This stiffener keeps a flat hatch lid down on its seal, on the stern of a small survey boat.

- The lid is ASA, 4 mm thick, 530 mm across the boat and 221 mm along it. The datum is the centre of its underside.
- Four screws hold it, 245 mm to each side and 80 mm fore and aft. Nothing holds it between them across the boat.
- The sponge seal pushes up with 60 N a metre, and is squeezed by only 2 mm.
- The opening below measures 458 by 149 mm, with 12 mm corner radii. The stiffeners must drop into it as the lid is closed.
- There is 55 mm of free depth under the lid.
- Two are fitted to each lid, one near each long edge, 64.5 mm fore and aft of the datum, so 80 are needed a year.
- Salt spray and sun: lid and stiffener heat up together.

Between screws 490 mm apart, half of the bare lid would bow by nearly 40 mm under the seal's 60 N a metre. In practice it would simply lift off. A rib on edge cures this cheaply.

I rout it from 8 mm ASA sheet, the lid's own material, so that the glued pair doesn't warp in the sun. A laser would melt the edges of so thick a sheet, and the fumes would hold hydrogen cyanide. At 42 mm deep in the middle, its second moment is 8 x 42³ / 12 = 49,000 mm4. Counting its shallower ends, and without the lid's help, the bow falls to about 0.8 mm, against 2 mm of squeeze.

Bending fades toward the ends, so the lower edge curves up to a depth of 14 mm there. The rib is 440 mm long, which leaves at least 7 mm at each end of the opening, even in its rounded corners, for the lid to drop in. The top edge is straight and is glued along its whole length.

The model, in CadQuery:

```python
"""Stern batten."""

import cadquery as cq

BOND = 0.15
GASKET_GAP = 4
BATTEN_HALF = 220
BATTEN_T = 8
BATTEN_DEPTH = (42, 14)


def make_stern_batten():
    """Its x lies across the boat, and its y points up, square to the lid. The origin is on the deck, 4 mm below the lid's underside, so the stern rib's top edge is at y = 3.85, under 0.15 of glue."""
    half, top = BATTEN_HALF, GASKET_GAP - BOND
    bottom = [(y, top - BATTEN_DEPTH[0] + (BATTEN_DEPTH[0] - BATTEN_DEPTH[1]) * (y / half) ** 2) for y in (half * k / 5 for k in range(-5, 6))]
    return (
        cq.Workplane("XY")
        .moveTo(*bottom[0])
        .spline(bottom[1:], includeCurrent=True)
        .lineTo(half, top)
        .lineTo(-half, top)
        .close()
        .extrude(BATTEN_T / 2, both=True)
    )


result = make_stern_batten()
```
